Behind the high-pressure seal of an 18 mm pump plunger, a ring has to carry the seal's thrust and lead away what seeps past. Its datum is the front end of the brass seal case behind it, which is 34 mm outside with a 26.8 mm opening; the surrounding bore is 36 mm, and narrows to 26 mm from 6.2 mm ahead of the datum, where a 2 mm thick PTFE ring backs the seal with its rear face at 9 mm. At 350 bar the seal pushes back with 9.7 kN, the seepage must reach the gap inside the 36 mm bore whichever way the ring is turned, the water is at up to 60 °C, and the pump line uses 12,000 a year.

Brass C360 resists the water, will not score the plunger badly if they touch, and turns quickly from bar.

The ring has two steps. A flange 34 mm across and 6 mm thick rests on the seal case. A 25.95 mm spigot, 3 mm long, enters the narrower bore, centres the ring and shuts the PTFE in so that it cannot creep outward. The flange stops 0.2 mm short of the bore's step, so the thrust goes into the seal case. Shear where the spigot meets the flange is 9,700/(π × 26 × 6) = 20 MPa.

The 18.2 mm bore clears the plunger by 0.1 mm all round. A groove inside, 20 mm across and 2 mm wide, collects the seepage, and a 1.5 mm cross hole leads it out on two sides. The 1 mm gap round the flange joins them, so the ring needs no set angle.

The part in CadQuery (millimetres):

```python
"""Weep ring."""

import cadquery as cq

PLAY = 0.05
SEAL_CASE_NOSE = 34
V_SEAL_D = 26
WEEP_T = 6
WEEP_SPIGOT = 3
WEEP_BORE = 18.2
WEEP_HOLE = 1.5
WEEP_GROOVE_D = 20
WEEP_GROOVE_W = 2

weep = (
    cq.Workplane("XY")
    .circle(SEAL_CASE_NOSE / 2)
    .extrude(WEEP_T)
    .faces(">Z")
    .workplane()
    .circle((V_SEAL_D - PLAY) / 2)  # centres it in the V-seal's bore and shuts the pressure ring in
    .extrude(WEEP_SPIGOT)
    .faces(">Z")
    .workplane()
    .hole(WEEP_BORE)
)

groove = cq.Workplane("XY", origin=(0, 0, WEEP_T / 2)).cylinder(WEEP_GROOVE_W, WEEP_GROOVE_D / 2)
holes = (
    cq.Workplane("XZ", origin=(0, 0, WEEP_T / 2))
    .circle(WEEP_HOLE / 2)
    .extrude(SEAL_CASE_NOSE, both=True)
)

result = weep.cut(groove).cut(holes)
```
